This housing covers and cools the motor controller on a drone's arm. Datum: the middle of its open underside, x toward the motor, z up. A flat plate closes it from below.

1. Board: 124 × 48 mm, top face at z = 5, held by M3 screws at (±57, ±20).
2. Power transistors lie between x = 3 and 30, on both faces of the board. On each face a soft thermal pad, 36 × 45 mm about x = 13 and 3.2 mm thick as supplied, covers them and must be pressed to 3 mm, the lower one by the plate.
3. Elsewhere leave 15 mm above the board.
4. Three motor leads leave toward +x at y = −11, 0 and 11, z = 10, in 9 mm rubber bushes.
5. Screws to the arm: M4 at x = −36 and 45, y = ±31.5.
6. Count on 100 W of heat in hover, in moving air.
7. Keep within 76 mm of width and 50 mm of height; rotor blades pass above.
8. Sealed to IP56. 2,000 a year.

Fins, posts and a stepped roof in one sealed shell, 2,000 times a year, call for die casting in A380.

The case is 140 × 70 × 28.5 mm with 2.5 mm walls. Most of the roof is high, which leaves 15.5 mm over the board. Above the transistors it dips in a trough whose underside is at z = 8, exactly 3 mm over the board, so the upper transistors' heat crosses only the pad and one wall; that of the lower ones leaves through the plate. A trough one fin pitch longer would keep the roof low up to 6 mm past the pad, and miss the 15 mm there. So it spans five pitches, and its 3 mm end walls come down at the pad's edges, x = −5 and 31. Their draft leans them out by 0.4 mm, which no part could use: pressed from 3.2 to 3 mm, the pad itself spreads by 0.65 mm on each side (36 × 45 × 3.2 = 37.3 × 46.3 × 3). The trough runs from wall to wall, so beside the pad the outer 1.5 mm of the board, along both edges, misses the 15 mm; the pressed pad leaves 0.85 mm of that free, too narrow for a tall part. Twenty-two fins at 6 mm pitch stand on the roof; in the trough they are 18 mm tall, right over the source. Beside the screws they are cut short for the tool.

Four posts take the board's M3 screws, each tied to the side wall by a web. A 3.5 mm flange gives the arm screws their seat and the plate a broad face for sealant. Everything has 1 to 2.5 degrees of draft and parts at the flange. Threads, the flange's four screw holes and the three lead holes are machined afterwards.

The model, in CadQuery:

```python
"""Controller case."""

import math
import cadquery as cq

PITCH = {3: 0.5, 4: 0.7, 5: 0.8, 6: 1.0, 8: 1.25, 10: 1.0, 16: 1.5, 24: 1.5, 30: 1.5}  # ISO 261; from M10 they are fine
CLEAR = {3: 3.4, 4: 4.5, 5: 5.5, 6: 6.6, 8: 9.0}  # ISO 273
ESC_SIZE = (140, 70, 28.5)
ESC_BODY = (132, 55, 23)
ESC_FLANGE = 3.5
ESC_WALL = 2.5
ESC_FIN = 2.6
ESC_FIN_PITCH = 6
ESC_BOLTS = [(x, y) for x in (-36, 45) for y in (-31.5, 31.5)]
ESC_BOARD_T = 2
ESC_BOARD_Z = 3
ESC_POSTS = [(x, y) for x in (-57, 57) for y in (-20, 20)]
ESC_TROUGH = (-2, 28)  # five fin pitches: with its end walls it is as long as the gap pad
PHASE_Y = (-11, 0, 11)
PHASE_Z = 10
PHASE_HOLE = 9


def tan(a):
    return math.tan(math.radians(a))


def drafted(length, width, r, height, draft):
    """A block with rounded corners that stands on XY and narrows upwards by the draft."""
    outline = cq.Sketch().rect(length, width).vertices().fillet(r)
    return cq.Workplane("XY").placeSketch(outline).extrude(height, taper=draft)


def tap_blind(d, depth):
    """A blind thread, with its tap drill three pitches deeper."""
    core, deep = round(d - PITCH[d] + 0.01, 1) / 2, depth + 3 * PITCH[d]
    return (
        cq.Workplane("XZ")
        .polyline([(0, 0), (d / 2, 0), (d / 2, depth), (core, depth), (core, deep), (0, deep + core / tan(59))])
        .close()
        .revolve(360, (0, 0), (0, 1))
    )


ESC_BOARD_TOP = ESC_BOARD_Z + ESC_BOARD_T


def esc_trough(wall=0):
    """The dip in the roof, whose floor presses the upper gap pad as the plate does the lower one."""
    floor = ESC_BOARD_TOP + ESC_BOARD_Z + ESC_WALL - wall
    start, end = ESC_TROUGH[0] - 1.2 * wall, ESC_TROUGH[1] + 1.2 * wall  # the end walls are 3 mm thick, and end with the pad
    top, spread = floor + ESC_SIZE[2], ESC_SIZE[2] * tan(2)
    return (
        cq.Workplane("XZ")
        .polyline([(start, floor), (end, floor), (end + spread, top), (start - spread, top)])
        .close()
        .extrude(ESC_SIZE[1], both=True)
    )


length, width, height = ESC_SIZE
body_length, body_width, body_height = ESC_BODY

case = (
    drafted(length, width, 3, ESC_FLANGE, 2)
    .union(drafted(body_length, body_width, 5, body_height, 2))
    .cut(esc_trough())
)

for x in range(-62, 65, ESC_FIN_PITCH):  # so that a fin runs into each end wall of the trough, and leaves no slit
    by_screw = any(abs(x - bolt) < ESC_FIN_PITCH for bolt, _ in ESC_BOLTS)
    half, foot = (body_width / 2 - 2, body_height - 1) if by_screw else (width / 2 - 1, 1)
    fin = cq.Workplane("XY", origin=(x, 0, foot)).rect(ESC_FIN, 2 * half).extrude(height - foot, taper=1)
    case = case.union(fin)

cavity = drafted(
    body_length - 2 * ESC_WALL, body_width - 2 * ESC_WALL, 5 - ESC_WALL, body_height - ESC_WALL, 2.5
).cut(esc_trough(ESC_WALL))
case = case.cut(cavity)

post_length = body_height - ESC_BOARD_TOP - 1
post = cq.Solid.makeCone(6.5 / 2, 6.5 / 2 + post_length * tan(1.5), post_length)
for x, y in ESC_POSTS:
    case = case.union(cq.Workplane(obj=post).translate((x, y, ESC_BOARD_TOP)))

# webs to the wall
for x, y in ESC_POSTS:
    wall_y = math.copysign(body_width / 2 - 1.5, y)
    web = (
        cq.Workplane("XY", origin=(x, (y + wall_y) / 2, body_height - 1))
        .rect(6, abs(wall_y - y))
        .extrude(-(body_height - ESC_BOARD_TOP - 3), taper=1.5)
    )
    case = case.union(web)

thread = tap_blind(3, 7)
for x, y in ESC_POSTS:
    case = case.cut(thread.translate((x, y, ESC_BOARD_TOP)))

bolt_holes = cq.Workplane("XY").pushPoints(ESC_BOLTS).circle(CLEAR[4] / 2).extrude(ESC_FLANGE)
phase_holes = (
    cq.Workplane("YZ", origin=(length / 2, 0, 0))
    .pushPoints([(y, PHASE_Z) for y in PHASE_Y])
    .circle(PHASE_HOLE / 2)
    .extrude(-7.6)
)

result = case.cut(bolt_holes).cut(phase_holes)
```
